- Inside a flameproof switch box, this shaft takes the valve's quarter turn from the actuator to two switch cams and to an indicator above.
- Heights are from the box's joint face, up positive.
- Actuator's pinion: top at -52, with a slot 4 mm wide and 4 mm deep (VDI/VDE 3845).
- Box: two 12 mm bushes with an O-ring between them. Their flanges end at -38 and -12. The shaft goes in from above.
- Cams: their two hubs and a spring fill the space from -10 to 10.6 and push apart. The hubs have D-shaped bores, 11.88 mm across, with the flat 4.74 mm from the axis.
- Indicator's shaft: it comes down unseen with the lid. Its tang is 3.7 mm thick and ends at 17, its shoulders at 23.
- Load: friction and two switch rollers.
- Vapour and damp are possible.
- 2,000 a year.

Stainless 303 turns easily and won't rust in the bushes, so the shaft is turned from bar, with its flats and slot milled.

- **Bearing part:** 11.96 mm, round all through bushes and O-ring. The flat for the cams starts only at -10, 2 mm above the upper bush, so it opens no way out for flame or air. The shaft is pushed down through the O-ring, which lets damp in if it is nicked. So this part starts with a cone 0.7 mm deep and 2 mm long (19 degrees), where a plain 0.5 mm chamfer would meet the ring at 45 degrees. The lowest clip groove also passes the ring, and sharp edges there could nick it too, so they are rounded to 0.2 mm.
- **Lower tang:** 3.9 mm thick. It ends 0.3 mm above the floor of the pinion's slot, so the shaft doesn't stand on the pinion.
- **Flat:** 4.8 mm from the axis, 0.06 mm more than in the hubs, which therefore press on. Its lower end is the step that the lower hub stands on.
- **Clip grooves:** three, 9 mm across. Two hold the shaft against the bush flanges, and the third holds the cams down against their spring.
- **Upper slot:** 4 mm wide and 6 mm deep, opened to 6 mm at its mouth so that the indicator's tang finds its way in.

The model, in build123d:

```python
"""Switch shaft."""

from build123d import *

STANDING = (Align.CENTER, Align.CENTER, Align.MIN)
CUT = Mode.SUBTRACT
ACTUATOR_Z = 300
BRIDGE_Z = 420
PLAY = 0.04
ACT_FOOT = -41
ACT_TOP = 46
BORE_Z = ACTUATOR_Z - ACT_FOOT
PINION_TOP = ACT_TOP + 20
PINION_FLATS = 10
SLOT = 4
BOX_LEGS = 39
BOX_Z = BRIDGE_Z + BOX_LEGS
BOX_HUB = (21, -37, -13)  # diameter, foot, top
SWITCH_SHAFT_D, SHAFT_FLAT, SHAFT_TOP, E_CLIP = 12, 4.8, 22, (9, 18.5, 1.1)
SHAFT_FOOT = BORE_Z + PINION_TOP - SLOT + 0.3 - BOX_Z
COUPLING = 6
COUPLING_LEAD = 1
INDICATOR_TOP = 75
RING_LEAD, RING_EDGE = (0.7, 2), 0.2  # spare the O-ring: depth and length of the cone at the foot, and rounding of the groove that passes the ring
SWITCH_SIZE = (27.8, 15.9, 10.3)
SWITCH_Z = -10
STACK_H = 2 * SWITCH_SIZE[2]
CLIP_HEIGHTS = (BOX_HUB[1] - 1.1 - E_CLIP[2], BOX_HUB[2] + 1, SWITCH_Z + STACK_H)


def outline(points):
    """A face through corners (u, v) or (u, v, radius)."""
    with BuildSketch() as face:
        Polygon(*[p[:2] for p in points], align=None)
        for u, v, radius in (p for p in points if len(p) == 3):
            fillet(face.vertices().sort_by_distance((u, v, 0))[0], radius)
    return face.sketch


def turn(points, axis=Axis.Z, mode=Mode.ADD):
    """Revolves corners (radius, height) about z or y."""
    revolve((Plane.XZ if axis == Axis.Z else Plane.XY) * outline(points), axis, mode=mode)


def groove(r, start, width, depth):
    turn([(r - depth, start), (r + 1, start), (r + 1, start + width), (r - depth, start + width)], mode=CUT)


def flats(across, start, end, sides=4):
    """Two or four flats on a shaft."""
    with Locations((0, 0, start)):
        with PolarLocations(across / 2 + 5, sides, 90):
            Box(10, 40, end - start, align=STANDING, mode=CUT)


def rod(d, start, end, edge=0.5):
    turn([(0, start), (d / 2 - edge, start), (d / 2, start + edge), (d / 2, end - edge), (d / 2 - edge, end), (0, end)])


def led_rod(d, start, end, cone):
    """A rod that is pushed through an O-ring, with a slim cone at its foot."""
    depth, length = cone
    turn([(0, start), (d / 2 - depth, start), (d / 2, start + length), (d / 2, end - 0.5), (d / 2 - 0.5, end), (0, end)])


def flat_and_grooves(start, clips):
    """Of the box's two shafts."""
    with Locations((SHAFT_FLAT + 5, 0, start)):
        Box(10, 2 * SWITCH_SHAFT_D, INDICATOR_TOP - start, align=STANDING, mode=CUT)
    for z in clips:
        groove(SWITCH_SHAFT_D / 2, z, E_CLIP[2] + 0.05, (SWITCH_SHAFT_D - E_CLIP[0]) / 2)


with BuildPart() as shaft:
    led_rod(SWITCH_SHAFT_D - PLAY, SHAFT_FOOT + SLOT + 1, SHAFT_TOP, RING_LEAD)
    rod(PINION_FLATS - 0.5, SHAFT_FOOT, SHAFT_FOOT + 2 * SLOT)
    flats(SLOT - 0.1, SHAFT_FOOT, SHAFT_FOOT + SLOT + 0.5, 2)  # VDI/VDE 3845 tang
    flat_and_grooves(SWITCH_Z, CLIP_HEIGHTS)
    rims = [edge for edge in shaft.edges().filter_by(GeomType.CIRCLE)
            if edge.radius > E_CLIP[0] / 2 + 0.1 and abs((edge @ 0).Z - CLIP_HEIGHTS[0]) < 2 * E_CLIP[2]]
    fillet(rims, RING_EDGE)  # of the lowest groove
    with BuildSketch(Plane.YZ):
        side = [(SLOT / 2, SHAFT_TOP - COUPLING), (SLOT / 2, SHAFT_TOP - COUPLING_LEAD), (SLOT / 2 + COUPLING_LEAD, SHAFT_TOP)]
        add(outline(side + [(-y, z) for y, z in side[::-1]]))
    extrude(amount=SWITCH_SHAFT_D, both=True, mode=CUT)

result = shaft.part
```
